- Lower half of the visible cover round a tank and mist unit, 1,000 a year.
- Datum: its foot, z = 0, on the unit's axis; front is +y.
- It stands on four steel ears at x = ±149, y from 122 to 172 front and rear, and is held down by the upper half.
- Upper half: begins at z = 135, where it is 330 × 340 outside with 16 corners; walls lean in 0.02 per mm. Inside its edge is a recess 1.6 deep and 6 high.
- A skirt surrounds it up to z = 36, with an opening of 337 × 347. At the rear the skirt dips to z = 9 to clear the grille; the dip is 214 wide at its bottom and 254 at its top.
- Rear grille, centre z = 62: plate 154 × 98 × 2, filter frame 142 × 87 behind it. A snap hook on each side catches an edge 12 behind the outer face.
- Front display, centre z = 93: 138 × 62, 1.5 thick, stuck on, with electronics behind, 126 × 50.
- It is lowered over the tank, 310 wide.
- Wiped with disinfectant.

A four-sided band with recesses, a lap and snap edges is a moulding: white ABS, 3 mm thick. The lean of 0.02, about 1.1 degrees, that the upper half sets also serves as draft. One slide forms the openings at the rear and another those in front.

The foot is 336 × 346, so front and rear walls stand on the steel ears. The upper half presses it down, and it needs no screws of its own.

At the top a lip, 1.4 thick and 6 high, fits into the upper half's recess with 0.2 of play. It lines up the two walls and keeps drips out.

The grille lies in a pocket 1.5 deep round an opening of 155 × 92. Two upright jambs behind the wall end 12 from its face, where the hooks catch. The display's pocket is as deep as the panel is thick, so it lies flush; the opening behind it, 128 × 52, leaves a 5 mm border for its adhesive.

Under the grille's opening lie six drip slits of 20 in a row, with bridges of 6.4 between them. A single slit of 152 would leave the ledge there as a strip 2.5 × 1.5, which 0.1 N at its middle bends by 1 mm; between the bridges, 1 N bends it by less than 0.1.

The jambs start 10 below the grille's centre, just under the hooks, and run up to the lip, because the core leaves by the foot. They are 1.2 thick at their start and 2 at the lip, with 0.25 degree of draft a side, for which the core is polished lengthways there. Begun at the foot, with 0.6 degree, they would reach 4, more than the wall, and leave sink marks on the visible rear. At the hooks they are 1.3 thick, where those longer jambs would have 2.4, so the grille's hold is to be tried on the first mouldings.

The model, in build123d:

```python
"""Lower housing. Its foot lies at z = 392 here, which is z = 0 in the brief."""

import functools
import math
from build123d import *

SIDES = (-1, 1)
WALL = 3  # ABS shells
HOUSING_FOOT, HOUSING_SEAM, HOUSING_TOP, HOUSING_LAP = 392, 527, 732, 6
HOUSING_X, HOUSING_Y, LEAN = 161, 166, 0.02  # half sizes at the top; the walls lean in
HOUSING_EDGE, HOUSING_BROW = 16, 28
WINDOW_T = 1.5
DISPLAY_W, DISPLAY_H, DISPLAY_Z = 138, 62, 485
GRILLE_W = 154
GRILLE_H = 98
GRILLE_Z = 454
GRILLE_SEAT = 1.5
GRILLE_HOOK = 12
DRIP_SLITS, DRIP_SLIT_L, DRIP_PITCH = 6, 20, 26.4  # the bridges between them hold the ledge under the grille
WEEP_AT, TAB_SLOT_AT = (98, 406), (137, 433)


def outline(points, plane=Plane.XZ):
    """A polygon on a plane; a third number rounds that corner."""
    turn = sum(a[0] * b[1] - b[0] * a[1] for a, b in zip(points, points[1:] + points[:1]))
    with BuildSketch(plane) as sketch:
        Polygon(*[p[:2] for p in (points if turn > 0 else points[::-1])], align=None)
        for x, y, *radius in points:
            if radius:
                fillet(sketch.vertices().sort_by_distance((x, y, 0))[0], radius[0])
    return sketch.sketch


def pad(z, half_x, half_y, radius, y=0, x=0, plane=Plane.XY):
    """A rounded rectangle, z off a plane."""
    with BuildSketch(plane.offset(z)) as sketch:
        with Locations((x, y)):
            RectangleRounded(2 * half_x, 2 * half_y, radius)
    return sketch.sketch


def peg(start, way, length, d, d_end=None):
    """A pin, boss or bore from a point along a direction; it tapers to d_end."""
    plane = Plane(start, z_dir=way)
    return Solid.make_cone(d / 2, d_end / 2, length, plane) if d_end else Solid.make_cylinder(d / 2, length, plane)


def block(x, y, z):
    """A box between three pairs of coordinates."""
    return Solid.make_box(*(abs(b - a) for a, b in (x, y, z)), Plane((min(x), min(y), min(z))))


def wall_plane(side, z, x=0):
    """The housing's front (1) or rear (-1) face at a height: z points out of it, y up along it."""
    return Plane((x, side * (HOUSING_Y + LEAN * (HOUSING_TOP - z)), z), x_dir=(-side, 0, 0), z_dir=(0, side, LEAN))


CUT, KEEP = Mode.SUBTRACT, Mode.INTERSECT


@functools.cache
def housing_form(inset):
    """The tank housing as one solid, inset from its outside, running on below its foot."""
    sizes = lambda z: (HOUSING_X - inset + LEAN * (HOUSING_TOP - z), HOUSING_Y - inset + LEAN * (HOUSING_TOP - z))
    low, high = HOUSING_FOOT - 20, HOUSING_TOP - inset
    with BuildPart() as form:
        with BuildSketch(Plane.XY.offset(low)):
            Rectangle(*(2 * s for s in sizes(low)))
        extrude(amount=high - low, taper=math.degrees(math.atan(LEAN)))
        fillet(form.edges().group_by(Axis.Z)[-1].filter_by(Axis.X), HOUSING_BROW - inset)
        fillet([e for e in form.edges() if abs(e.center().X) > 100 and e.center().Z > low + 1], HOUSING_EDGE - inset)
    return form.part


def grille_opening():
    with BuildPart() as opening:
        extrude(pad(1, GRILLE_W / 2 + 0.3, GRILLE_H / 2 - 3, 1, y=0.5, plane=wall_plane(-1, GRILLE_Z)), -WALL - 1.2)
    return opening.part


rear, front = wall_plane(-1, GRILLE_Z), wall_plane(1, DISPLAY_Z)
with BuildPart() as housing:
    add(housing_form(0))
    add(block((-200, 200), (-200, 200), (HOUSING_FOOT, HOUSING_SEAM - 0.4)), mode=KEEP)
    with BuildPart():  # lip under the upper housing
        add(housing_form(1.6))
        add(block((-200, 200), (-200, 200), (HOUSING_SEAM - 5, HOUSING_SEAM + HOUSING_LAP)), mode=KEEP)
    add(housing_form(WALL), mode=CUT)
    for side in SIDES:  # jambs that the grille's hooks catch behind; they start just under the hooks, and stay thin against sink marks
        inner, low, high = side * (GRILLE_W / 2 + 0.3), -10, HOUSING_SEAM + HOUSING_LAP + 1 - GRILLE_Z
        jamb = [(inner + side * 0.05, low), (inner + side * 1.25, low), (inner + side * 1.65, high), (inner - side * 0.35, high)]
        extrude(outline(jamb, rear.offset(-2)), GRILLE_HOOK - 2, dir=-rear.z_dir)
    add(block((-200, 200), (-200, 200), (HOUSING_SEAM + HOUSING_LAP, HOUSING_TOP)), mode=CUT)
    extrude(pad(1, GRILLE_W / 2 + 0.3, GRILLE_H / 2 + 0.3, 3, plane=rear), -1 - GRILLE_SEAT, mode=CUT)
    add(grille_opening(), mode=CUT)
    for k in range(DRIP_SLITS):  # drip slits under the grille
        extrude(pad(1, DRIP_SLIT_L / 2, 2, 1, y=-GRILLE_H / 2 - 1, x=(k - (DRIP_SLITS - 1) / 2) * DRIP_PITCH, plane=rear), -5, mode=CUT)
    extrude(pad(1, 7, 1.2, 1, plane=wall_plane(-1, TAB_SLOT_AT[1], TAB_SLOT_AT[0])), -5, mode=CUT)
    add(peg((WEEP_AT[0], -180, WEEP_AT[1]), (0, 1, 0), 15, 7), mode=CUT)
    extrude(pad(1, DISPLAY_W / 2 + 0.3, DISPLAY_H / 2 + 0.3, 3, plane=front), -1 - WINDOW_T, mode=CUT)
    extrude(pad(1, DISPLAY_W / 2 - 5, DISPLAY_H / 2 - 5, 3, plane=front), -5, mode=CUT)

result = housing.part
```
